A robot's elbow drive turns a hollow corner piece that carries the forearm off to the side; 3,000 a year. Heights start at the face that meets the drive, angles at the forearm's direction. The drive enters with an 85 mm pilot, 7 mm long, and ten M4 screws on a 96 mm circle from 18° in 36° steps. The forearm has the same pilot and screws on a face 68 mm out, centred 59.9 mm up. Each joint also gets an M3 cross screw 4 mm behind its face: at 180° for the drive, on the lid side for the forearm. A lid for a 116 mm barrel closes on a seam 98.2 mm up at the axis, rising 21° toward the forearm. Its four M3 screws are at 49.5 mm radius, ±36° and ±144°, clamping it 123.4 and 108.4 mm up. Wires pass from face to face. A stop gives 254 N m.

Nothing is housed here except wires, so the piece is a die-cast A380 shell. One core pulls out through the lid opening and one through the forearm's port, each with draft. The wall is 3 mm at the high side of the rim and thickens to about 5 mm at the floor.

The drive's pilot bore is cut right through into the hollow, and a window 25 mm square joins the forearm's port to it. That gives the wires an open way round the corner. Screw bosses 8 mm wide stand inside the drive's face and leave metal under the blind M4 holes. Ten M4 tightened to 3 N m pull 3.9 kN each and hold 10 × 3.9 kN × 0.15 × 0.048 m = 281 N m by friction, above the 254 N m stop.

The lid posts all end flat at 78.4 mm, below the slanted seam, so one level serves all four threads. Standoffs of 45 and 30 mm make up the height to the lid's two levels.

CAD program (CadQuery, mm):

```python
"""Elbow counterpart. The face that meets the drive lies at z = 8, so every z here is 8 more than the height above that face. The forearm's port looks along +x."""

import math
import cadquery as cq

PITCH = {3: 0.5, 4: 0.7}
LIP = 8
PILOT_DEEP = 7
ALIGN_AT = 4  # alignment screw, behind the port's face
DRAFT, PORT_DRAFT = 1, 0.55
LID_SKIRT = 3.2
GASKET_SET = 2
CARRIER, BOARD, BOARD_STANDOFF = 2.28, 1.6, 10
POST_WIDE = 6
PORT_WALL = 2.4
PORT_FLOOR = 2


def tan(degrees):
    return math.tan(math.radians(degrees))


d, port_z, port_x, top, seam, slope = 116, 67.9, 68, 138, 105, 21
post_r, posts = 49.5, (36, -36, 144, -144)  # angle of each lid screw
wall, rib, screws, pcd, m, thread, pilot = 3, 7.5, 10, 96, 4, 10, 85
gear_d, out_z, spline, race, brim, end_plate = 110, 7, 15, 13, 3, 4
stack, winding, wire = 16, 5, 2.8

r, port_r = d / 2, d / 2 - 2
rim_z = seam + LID_SKIRT - GASKET_SET
flange_angles = [180 + 360 * (k + 0.5) / screws for k in range(screws)]
brim_z = out_z + spline + race + 1
seat_z = brim_z + brim + end_plate
stack_top = seat_z + 1.5 + winding + stack
brake_z = stack_top + winding + 1
carrier_top = brake_z + 16 + CARRIER
board_top = carrier_top + BOARD_STANDOFF + BOARD


def polar(radius, angle, z=0):
    a = math.radians(angle)
    return cq.Location((radius * math.cos(a), radius * math.sin(a), z), (0, 0, 1), angle)


def radial(radius, angle, z):
    """A place on a round face, with its z pointing outward."""
    return polar(radius, angle, z) * cq.Location((0, 0, 0), (0, 1, 0), 90)


def round_piece(points):
    """A round piece about z, from (radius, z)."""
    return cq.Workplane("XZ").polyline(points).close().revolve(360, (0, 0, 0), (0, 1, 0))


def together(solids):
    return cq.Workplane().newObject(solids)


def hole(place, d, depth, sink=0):
    """A drilled hole that enters at place and runs along its -z."""
    mouth = d / 2
    side = [(mouth, -depth)]
    side += [(mouth, mouth - sink / 2), (sink / 2 + 0.2, 0.2)] if sink else [(mouth, 0.2)]
    return round_piece([(0, -depth), *side, (0, 0.2)]).val().moved(place)


def tapped(place, m, length):
    pitch = PITCH[m]
    core, depth = (m - pitch) / 2, length + 2 * pitch
    points = [(0, -depth), (core, -depth), (core, -length), (m / 2, -length), (m / 2, 0.2), (0, 0.2)]
    return round_piece(points).val().moved(place)


def drafted_rib(inner, outer, wide, top, foot, draft=DRAFT):
    """A rib along x with a round inner end, of that width at its top and wider toward its foot."""
    wires = []
    for z in (top, foot):
        half, centre = wide / 2 + abs(z - top) * tan(draft), inner + wide / 2
        wires.append(
            cq.Workplane(origin=(0, 0, z))
            .moveTo(centre, -half)
            .lineTo(outer, -half)
            .lineTo(outer, half)
            .lineTo(centre, half)
            .threePointArc((centre - half, 0), (centre, -half))
            .close()
            .val()
        )
    return cq.Solid.makeLoft(wires, True)


# The side port's face, with z pointing out of it.
port = cq.Location((port_x, 0, port_z), (0, 1, 0), 90)


def face_threads(face):
    return [tapped(face * polar(pcd / 2, a), m, thread) for a in flange_angles]


def alignment_thread(face, radius):
    place, deep = face * radial(radius, 180, -ALIGN_AT), radius - pilot / 2
    return [hole(place, 3.2, deep - 7), tapped(place, 3, deep + 1)]


def port_neck():
    """The side port's outside: round at its face, flaring into the barrel."""
    dip, count = 0.15, 32

    def section(t):
        points = []
        for k in range(count):
            a = math.radians(180 + k * 360 / count)
            flare = 1.4 + r / 12 * math.sin(2 * a) ** 2 + (port_z - port_r - LIP - 3) * min(math.cos(a), 0) ** 4
            y, z = ((port_r + flare * t * t) * f(a) for f in (math.sin, math.cos))
            proud = (math.hypot(port_x, port_r * math.sin(a)) - r + dip) * (1 - t) ** 2 - dip
            points.append(cq.Vector(math.sqrt((r + proud) ** 2 - y * y), y, port_z + z))
        return points

    rows = [section(k / 4) for k in range(5)]
    rows.append([cq.Vector(0, 0.9 * p.y, port_z + 0.9 * (p.z - port_z)) for p in rows[-1]])
    wires = [
        cq.Wire.assembleEdges([cq.Edge.makeSpline(row, periodic=True, parameters=list(range(count + 1)))])
        for row in rows
    ]
    lofts = [cq.Solid.makeLoft(wires[:5]), cq.Solid.makeLoft(wires[4:], True)]
    # the sides alone: an end face has no seam and so fewer edges
    skin = [face for loft in lofts for face in loft.Faces() if len(face.Edges()) > 2]
    ends = [cq.Face.makeFromWires(wires[0]), cq.Face.makeFromWires(wires[5])]
    return cq.Solid.makeSolid(cq.Shell.makeShell([ends[0], *skin, ends[1]])).fix()


def alignment_pad():
    return cq.Solid.makeCone(3.7, 3.1, 1.6).moved(port * radial(port_r - 1, 180, -ALIGN_AT))


def housing_skin():
    a = math.radians(slope)
    seam_plane = cq.Plane(origin=(0, 0, rim_z), xDir=(math.cos(a), 0, math.sin(a)), normal=(-math.sin(a), 0, math.cos(a)))
    above = cq.Workplane(seam_plane).rect(400, 400).extrude(200)
    return (
        cq.Workplane(origin=(0, 0, LIP))
        .circle(r)
        .extrude(top)
        .rotate((0, 0, 0), (0, 0, 1), 180)
        .union(cq.Workplane(obj=port_neck()))
        .union(cq.Workplane(obj=alignment_pad()))
        .cut(above)
    )


def wall_inside(z):
    """Radius of the barrel's drafted inside."""
    return r - wall - (rim_z + r * tan(slope) - z) * tan(DRAFT)


def port_room():
    """The hollow of the side port, with a rib for each screw and a window for the wires"""
    inner, barrel = port_r - PORT_WALL, gear_d / 2 + PORT_FLOOR
    deep = port_x - math.sqrt(barrel ** 2 - (inner - 3) ** 2)
    hollow = cq.Solid.makeCone(inner - deep * tan(PORT_DRAFT), inner, deep, cq.Vector(0, 0, -deep)).moved(port)
    ribs = [
        drafted_rib(pilot / 2 - 1, port_r, wide, 0, -deep - 1, PORT_DRAFT).moved(port * polar(0, a))
        for a, wide in [(a, rib) for a in flange_angles] + [(180, 6)]
    ]
    drum = round_piece([(0, 0), (-barrel, 0), (-barrel, seat_z), (-wall_inside(top) - PORT_FLOOR - 0.1, top), (0, top)])
    inward = cq.Plane(origin=(port_x - PILOT_DEEP, 0, port_z + 2 * wire), xDir=(0, 1, 0), normal=(-1, 0, 0))
    window = (
        cq.Workplane(inward)
        .placeSketch(cq.Sketch().rect(9 * wire, 9 * wire).vertices().fillet(2 * wire))
        .extrude(port_x - PILOT_DEEP - (r - wall - 4), taper=3)
    )
    return cq.Workplane(obj=hollow).cut(together(ribs)).cut(drum).union(window)


def pilot_bore(face):
    return hole(face, pilot, PILOT_DEEP + 0.5, sink=pilot + 1)


COUNTER_FACE = cq.Location((0, 0, LIP), (1, 0, 0), 180)  # where the counterpart meets the elbow's output
COUNTER_FLOOR, COUNTER_POST = LIP + PILOT_DEEP - 1, board_top - 15  # the posts end flat, below the slanted seam


def counterpart_room():
    """The counterpart's hollow, with bosses for the flange screws and posts for the lid"""
    floor = COUNTER_FLOOR
    room = round_piece([(0, floor), (wall_inside(floor), floor), (wall_inside(top + 20), top + 20), (0, top + 20)])
    room = room.faces("<Z").edges().fillet(1.2)
    boss = drafted_rib(pcd / 2 - m, r, 2 * m, LIP + 3 * m + 3, floor - 1)
    align_boss = drafted_rib(pilot / 2 + 0.8, r, 4.5, floor + 1.5, floor - 1)
    post = drafted_rib(post_r - POST_WIDE / 2, r, POST_WIDE, COUNTER_POST, floor - 1)
    return (
        room.cut(together([boss.moved(polar(0, a)) for a in flange_angles]))
        .cut(together([align_boss.moved(polar(0, 180))]))
        .cut(together([post.moved(polar(0, a)) for a in posts]))
    )


def counterpart_holes():
    return [*face_threads(COUNTER_FACE), *(tapped(polar(post_r, a, COUNTER_POST), 3, 8) for a in posts),
            *alignment_thread(COUNTER_FACE, r), *alignment_thread(port, port_r + 0.6)]


counterpart = (
    housing_skin()
    .cut(counterpart_room())
    .cut(port_room())
    .cut(together([pilot_bore(port), pilot_bore(COUNTER_FACE)]))
    .cut(together(face_threads(port) + counterpart_holes()))
)

result = counterpart
```
